Plug-in circuit cards, 233.35 mm high and 1.6 mm thick, slide by hand into a cage with nine places, and each place needs one guide above and one below, 2,700 a year. A guide spans two aluminium bars, each 20 mm deep with a 4 mm hole, 5 mm deep, the holes 143 mm apart; the bars' faces above and below the card are 237.6 mm apart, the next guide is 20.32 mm away, and the backplane stands 81.5 mm behind the midpoint between the holes. The connector bodies on the card end 3 mm from its edge and must pass the guide, cooling air of up to 40 °C has to rise between the guides, and the material must not feed a fire beside live electronics.

At 2,700 a year a simple mould pays, so the guide is injection moulded in flame-retardant polycarbonate. The groove opens upward and the pegs point down, so the tool pulls straight apart without slides. The outer sides have 1 degree of draft.

The groove is 2 mm wide for a 1.6 mm card. Its floor is 1.8 mm thick, which leaves 237.6 - 2 x 1.8 = 234 mm between floors, 0.65 mm more than the card. The groove is 2.7 mm deep: a card resting on the lower floor is still held 2 mm deep at the top, and its connector bodies clear the guide by 0.3 mm. Over the last 6 mm the groove flares to 4 mm to catch the card. Both ends flare, so the guide fits either way round.

Two hexagon pegs, 4.4 mm over corners, press into the 4 mm holes; only their edges crush, and the flats leave room for the plastic. The guide is 8 mm wide, which leaves 12.3 mm between neighbours for air.

CAD program (CadQuery, mm):

```python
"""Card guide."""

import cadquery as cq

BAR_D = 20
CAGE_D = 163
GUIDE_L, GUIDE_W, GUIDE_H, GUIDE_FLOOR, GUIDE_GROOVE = 152, 8, 4.5, 1.8, 2
PEG_D = 4.4
PEG_L = 4

end, half = GUIDE_L / 2, GUIDE_GROOVE / 2

guide = cq.Workplane("XY").rect(GUIDE_W, GUIDE_L).extrude(GUIDE_H, taper=1)

# the groove flares at both ends
groove = (
    cq.Workplane("XY", origin=(0, 0, GUIDE_FLOOR))
    .polyline([
        (half, end - 6), (2 * half, end), (-2 * half, end), (-half, end - 6),
        (-half, 6 - end), (-2 * half, -end), (2 * half, -end), (half, 6 - end),
    ])
    .close()
    .extrude(GUIDE_H)
)

# the pegs' six edges crush in the round holes
pegs = (
    cq.Workplane("XY")
    .rarray(1, CAGE_D - BAR_D, 1, 2)
    .polygon(6, PEG_D)
    .extrude(-PEG_L)
    .faces("<Z")
    .edges()
    .chamfer(0.5)
)

result = guide.cut(groove).union(pegs)
```
